We need 400,000 intermediate gears a year for the wheel drives of a cat toy, each running greased on a fixed 1.5 mm steel pin between thrust faces 4.8 mm apart. All teeth are module 0.4 at 20°. With heights from the gear's inner end, an acetal pinion of 10 teeth, shifted +0.4, drives it from 8.77 mm away at 0 to 2.6 mm; it in turn drives an acetal wheel of 35 teeth, shifted -0.4, 8.97 mm away at 2.5 to 4.5 mm. The two steps must give 3.4:1 and 3.5:1. The output wheel turns at 380 rpm and stalls at 21 mN·m, and another pinion passes 7.68 mm from the pin's axis.

The ratios settle the teeth: 34 on the driven wheel, and 10 on the pinion that drives the 35-tooth output. The pinion is shifted +0.4 and the wheel -0.4 to suit their mates, which thickens the few pinion teeth. The wheel's tip radius is then 7.04 mm, about 0.6 mm clear of the passing pinion.

At stall the output's pitch radius of 7 mm puts 21 / 7 = 3 N on a pinion tooth. Over 2 mm of face and with a form factor of 0.3, that is 12.5 MPa, well within PA6. Both mates are acetal, so no mesh runs like on like.

The gear is 4.5 mm long, which leaves 0.3 mm of end play, and its 1.6 mm bore runs freely on the pin. The wheel is 2 mm wide, cored from the inner end to a 1 mm web so that it cools evenly and stays round. Moulding both toothings in one piece keeps them concentric and leaves no joint to slip.

The part in CadQuery (millimetres):

```python
"""Second gear."""

import math
import cadquery as cq

MODULE = 0.4
SHIFT = 0.4
BACKLASH = 0.04
TIP_RELIEF = 0.1
PRESSURE_ANGLE = 20
PINION_TEETH = 10
SECOND_TEETH = 34
CASE_FACE, PAD, END_PLAY, COVER_INSIDE = 9.9, 0.3, 0.15, 15.3
GEARS_FROM, GEARS_TO = CASE_FACE + PAD + END_PLAY, COVER_INSIDE - PAD - END_PLAY
FACE_WIDTH = 2
GEAR_BORE = 1.6
GEAR_HUB_D = 4.4


def polar(origin, distance, angle):
    return (origin[0] + distance * math.cos(math.radians(angle)), origin[1] + distance * math.sin(math.radians(angle)))


def tip_radius(teeth, module, shift):
    """Only the pinions are topped, as their shifted teeth would be pointed."""
    return module * (teeth / 2 + 1 + shift - (TIP_RELIEF if shift > 0 else 0))


def tooth_ring(teeth, module, shift, z0, z1):
    """An involute spur gear, with a tooth on +x."""
    pressure = math.radians(PRESSURE_ANGLE)
    pitch = module * teeth / 2
    base, root, tip = pitch * math.cos(pressure), pitch - module * (1.25 - shift), tip_radius(teeth, module, shift)
    thickness = module * (math.pi / 2 + 2 * shift * math.tan(pressure)) - BACKLASH

    def half_angle(r):
        roll = math.acos(min(base / r, 1))
        return math.degrees(thickness / (2 * pitch) + math.tan(pressure) - pressure - math.tan(roll) + roll)

    start = max(base, root)
    radii = (start, start + 0.45 * (tip - start), tip)
    step = 360 / teeth
    profile = cq.Workplane("XY", origin=(0, 0, z0)).moveTo(*polar((0, 0), start, -half_angle(start)))
    for k in range(teeth):
        at = 360 * k / teeth
        rise, fall = ([polar((0, 0), r, at + way * half_angle(r)) for r in radii] for way in (-1, 1))
        gap = [polar((0, 0), root, at + a) for a in (half_angle(start), step / 2, step - half_angle(start))]
        profile = profile.threePointArc(rise[1], rise[2]).lineTo(*fall[2]).threePointArc(fall[1], fall[0])
        if root < base:
            profile = profile.lineTo(*gap[0])
        profile = profile.threePointArc(gap[1], gap[2])
        if root < base:
            profile = profile.lineTo(*polar((0, 0), base, at + step - half_angle(base)))
    return profile.close().extrude(z1 - z0)


def make_second_gear():
    length, wheel_r = GEARS_TO - GEARS_FROM, tip_radius(SECOND_TEETH, MODULE, -SHIFT)
    gear = tooth_ring(SECOND_TEETH, MODULE, -SHIFT, 0, FACE_WIDTH)
    gear = gear.union(tooth_ring(PINION_TEETH, MODULE, SHIFT, FACE_WIDTH, length))
    # cored to a web
    gear = gear.cut(cq.Workplane("XY").circle(wheel_r - 2).circle(GEAR_HUB_D / 2).extrude(FACE_WIDTH / 2))
    return gear.cut(cq.Workplane("XY").circle(GEAR_BORE / 2).extrude(length))


result = make_second_gear()
```
